A propeller motor's bell hangs from this shaft, which turns in two ball bearings at up to 3,700 rpm. Measure downward from the top face of the bell's cap.

- Cap: 15 mm bore, 0 to 15 mm down, with a 0.5 mm chamfer at its top; it must grip the shaft.
- Propeller hub: stands on the cap and centres on the shaft in a 20 mm bore.
- Bearings: 15 mm bore, 16 to 25 mm and 55 to 64 mm down. The shaft enters them from above and must slide through.
- A 15 x 1 mm DIN 471 circlip goes directly under the lower bearing.
- Room ends 69.5 mm down.
- Load: 370 N upward, plus 60 N of bearing preload. Torque goes from cap to hub directly.

Spray and run-off reach it. The aircraft's mass matters. 800 a year.

With no torque to carry, the shaft needs a true seat for the bearings, a way to take thrust, and little weight.

A 20 mm head, 4 mm high, rests on the cap. It centres the hub, and the rising cap pushes against it, so the thrust does not rely on the press fit. Below, the shaft is 15 mm for the bearings and 15.04 mm inside the cap.

The circlip's groove is 14.3 mm across. Its shoulder sees 430 N / 16 mm² = 27 MPa.

A 9 mm bore from below stops 4 mm under the cap's top. It saves about 32 g and costs only (9/15)⁴ = 13% of the bending stiffness.

Stainless 420 resists the wet and can be hardened. The piece is turned and drilled from the clip's end in one chucking, hardened to 48 HRC, then ground on its seats.

The model, in CadQuery:

```python
"""Motor shaft. Z points up; the top face of the bell's cap is at z = 100."""

import cadquery as cq

PAD_Z = 33
PILOT_DEPTH = 2
BEARING_BORE = 15
BEARING_Z = (36, 75)
CAP_UNDER = 85
CAP_TOP = 100
SHAFT_HEAD_D, SHAFT_HEAD_H, SHAFT_BORE = 20, 4, 9
CLIP_T, CLIP_GROOVE_D, CLIP_GROOVE_W = 1, 14.3, 1.1  # DIN 471 15 x 1

PILOT_Z = PAD_Z - PILOT_DEPTH
SHAFT_R = BEARING_BORE / 2
SHAFT_END, CLIP_GROOVE_R, GROOVE_Z = PILOT_Z + 0.5, CLIP_GROOVE_D / 2, BEARING_Z[0] - CLIP_T
SHAFT_BORE_TOP = CAP_TOP - 4

result = (
    cq.Workplane("XZ")
    .moveTo(0, SHAFT_END)
    .lineTo(SHAFT_R - 0.5, SHAFT_END)
    .lineTo(SHAFT_R, SHAFT_END + 0.5)
    .lineTo(SHAFT_R, GROOVE_Z)
    .lineTo(CLIP_GROOVE_R, GROOVE_Z)
    .lineTo(CLIP_GROOVE_R, GROOVE_Z + CLIP_GROOVE_W)
    .lineTo(SHAFT_R, GROOVE_Z + CLIP_GROOVE_W)
    .lineTo(SHAFT_R, CAP_UNDER)
    .lineTo(SHAFT_R + 0.02, CAP_UNDER + 1)
    .lineTo(SHAFT_R + 0.02, CAP_TOP - 0.5)
    .tangentArcPoint((0.5, 0.5), relative=True)
    .lineTo(SHAFT_HEAD_D / 2 - 0.025, CAP_TOP)
    .lineTo(SHAFT_HEAD_D / 2 - 0.025, CAP_TOP + SHAFT_HEAD_H - 0.5)
    .lineTo(SHAFT_HEAD_D / 2 - 0.525, CAP_TOP + SHAFT_HEAD_H)
    .lineTo(0, CAP_TOP + SHAFT_HEAD_H)
    .close()
    .revolve(360, (0, 0), (0, 1))
    .faces("<Z")
    .workplane(origin=(0, 0, SHAFT_END))
    .hole(SHAFT_BORE, SHAFT_BORE_TOP - SHAFT_END)
)
```
